At the robot's wrist a servo turns the hand, but must not carry it. Your part links servo, bearing and hand.

Datum: the bearing's rear face, on the axis, positive forward. The bearing is a crossed roller, bore 25, 8 wide; its inner ring may be held up to 30 mm in diameter. The servo's horn ends at −3.5. On it stand four M3 screw heads, 5.5 mm across and 3 high, on an 18 mm circle at 45° and every 90° on. In front, a disc of 29 mm is screwed on with M4 screws at the same four places, reaching 6.5 mm behind it; it must clamp the inner ring.

Torque is 3.5 N·m continuous and 12 at stall. The hand with a 6 kg load tilts the joint with 9 N·m. Fresh and sea water. Two per robot, so 24 a year.

The servo's screw heads already stand up from its horn, so they can be the coupling. Four pockets of 5.7 mm take them with 0.1 mm of play a side. The hub's rear face is at −3, so 0.5 mm stays free both there and over the heads: torque passes, thrust and tilt do not. At stall each head carries 12 / (4 × 0.009) = 333 N. Over 2.5 × 5.5 mm that is 24 MPa, easy for 6061-T6.

A shoulder of 29 mm backs the bearing's inner ring. The 25 mm journal is 7.9 mm long, 0.1 short of the bearing, so the front disc clamps the ring and not the hub.

Four M4 threads run through the journal. Under 9 N·m of tilt the most loaded screw sees about 210 N.

Journal and shoulder are turned in one chucking, so the ring seats square. The hub is anodised all over, the journal too: bare aluminium against the bearing's stainless ring would corrode in sea water. To keep its fit, the journal is turned smaller by the growth of the coat, about 0.01 mm on the diameter, and measures 25 h6 once anodised.

The model, in FreeCAD:

```python
"""Roll hub. The heads of four screws in the servo's horn stand in its pockets: they pass on the torque, and no other load."""

import FreeCAD as App
import Part
from FreeCAD import Vector

PCD, SCREWS = 18, 4  # pcd and screws: of the horn
ROLL_BEARING = (25, 41, 8)
ROLL_HUB_D = 29
ROLL_HUB_T = 3
UP = Vector(0, 0, 1)
CHAMFER = 0.4


def turned(profile):
    """Revolves a profile of (radius, z) corners about Z."""
    points = [Vector(r, 0, z) for r, z in profile]
    face = Part.Face(Part.makePolygon(points + points[:1]))
    return face.revolve(Vector(0, 0, 0), UP, 360)


def around(pcd, count, z, start=0):
    return [App.Rotation(UP, start + 360 * k / count).multVec(Vector(pcd / 2, 0, z)) for k in range(count)]


ROLL_SEAT = ROLL_BEARING[2] - 0.1

ROLL_HUB = [
    (0, -ROLL_HUB_T),
    (ROLL_HUB_D / 2 - CHAMFER, -ROLL_HUB_T),
    (ROLL_HUB_D / 2, -ROLL_HUB_T + CHAMFER),
    (ROLL_HUB_D / 2, 0),
    (ROLL_BEARING[0] / 2, 0),
    (ROLL_BEARING[0] / 2, ROLL_SEAT - CHAMFER),
    (ROLL_BEARING[0] / 2 - CHAMFER, ROLL_SEAT),
    (0, ROLL_SEAT),
]

# Pockets for the screw heads, then the tapped holes; threads are plain
pockets = [Part.makeCylinder(5.7 / 2, ROLL_HUB_T, p, UP) for p in around(PCD, SCREWS, -ROLL_HUB_T, 45)]
threads = [Part.makeCylinder(4 / 2, ROLL_SEAT + 1, p, UP) for p in around(PCD, SCREWS, -0.5, 45)]

hub = turned(ROLL_HUB).cut(pockets).cut(threads)

result = hub
Part.show(result)
```
